A 40 kg indoor robot rolls on swivel casters that stand up through holes in its chassis plate. This part holds one caster to the plate. Heights are from the floor, x and y from the swivel axis.

- Plate: top face at 35 mm, with an 86 mm hole round the axis and four M5 threads at x ±66, y ±13.
- Caster: its 40 mm race ends at 68 mm and bears upward there. An M10 stem stands 16 mm above it and takes a lock nut 11.4 mm high.
- The 50 mm wheel is 20 mm wide, trails 15 mm and must swivel all round.
- Load: 200 N upward when two casters carry the whole robot, with 50 N sideways where the wheel meets the floor.
- Dry floors, indoors.
- 400 a year.

The caster needs a seat 33 mm above the plate with free room below, so I fold a hat from one strip of 5052 sheet: laser-cut, four bends, no welding.

The stem sets the thickness. With an 11.4 mm nut on 16 mm of thread, at most 4.6 mm is left, so I use 4 mm. The strip is 44 mm wide. Across the 10.5 mm stem hole, 200 N on a 96 mm span gives 200 × 96 / 4 = 4,800 N mm on 33.5 × 4² / 6 = 89 mm³, or 54 MPa. The wheel's trail and the side load add (200 × 15 + 50 × 70) / 2 / 89 = 37 MPa. The sum, 91 MPa, is under half the sheet's yield of about 190 MPa.

The legs' inner faces stand at x ±46. At plate height the wheel sweeps a radius of 39 mm, so 7 mm stays free. The feet run out to ±75 and have 5.5 mm holes over the plate's threads.

The part in CadQuery (millimetres):

```python
"""Caster bridge."""

import cadquery as cq

PLATE_Z = 30
PLATE_T = 5
DECK_TOP = PLATE_Z + PLATE_T
CASTER_H = 68
BRIDGE_BOLTS = [(x, y) for x in (-66, 66) for y in (-13, 13)]
THICK = 4
CLEAR = {3: 3.4, 4: 4.5, 5: 5.5, 6: 6.6, 8: 9, 10: 11}  # clearance holes, by thread size

INNER = 48 - THICK / 2
OUTER = 48 + THICK / 2

# The section of the folded sheet: along the underside, then back over the top
CASTER_BRIDGE = [
    (-75, DECK_TOP),
    (-INNER, DECK_TOP),
    (-INNER, CASTER_H),
    (INNER, CASTER_H),
    (INNER, DECK_TOP),
    (75, DECK_TOP),
    (75, DECK_TOP + THICK),
    (OUTER, DECK_TOP + THICK),
    (OUTER, CASTER_H + THICK),
    (-OUTER, CASTER_H + THICK),
    (-OUTER, DECK_TOP + THICK),
    (-75, DECK_TOP + THICK),
]

part = cq.Workplane("XZ").polyline(CASTER_BRIDGE).close().extrude(22, both=True)

# each bend's inside radius is one thickness
part = (
    part.edges("|Y")
    .edges(cq.selectors.BoxSelector((-60, -30, DECK_TOP + 1), (60, 30, CASTER_H + 1)))
    .fillet(THICK)
)
part = (
    part.edges("|Y and (<Z or >Z)")
    .edges(cq.selectors.BoxSelector((-60, -30, DECK_TOP - 1), (60, 30, CASTER_H + THICK + 1)))
    .fillet(2 * THICK)
)

part = (
    part.copyWorkplane(cq.Workplane("XY", origin=(0, 0, DECK_TOP + THICK)))
    .pushPoints(BRIDGE_BOLTS)
    .hole(CLEAR[5], THICK)
)
part = (
    part.copyWorkplane(cq.Workplane("XY", origin=(0, 0, CASTER_H + THICK)))
    .pushPoints([(0, 0)])
    .hole(10.5, THICK)
)

result = part
```
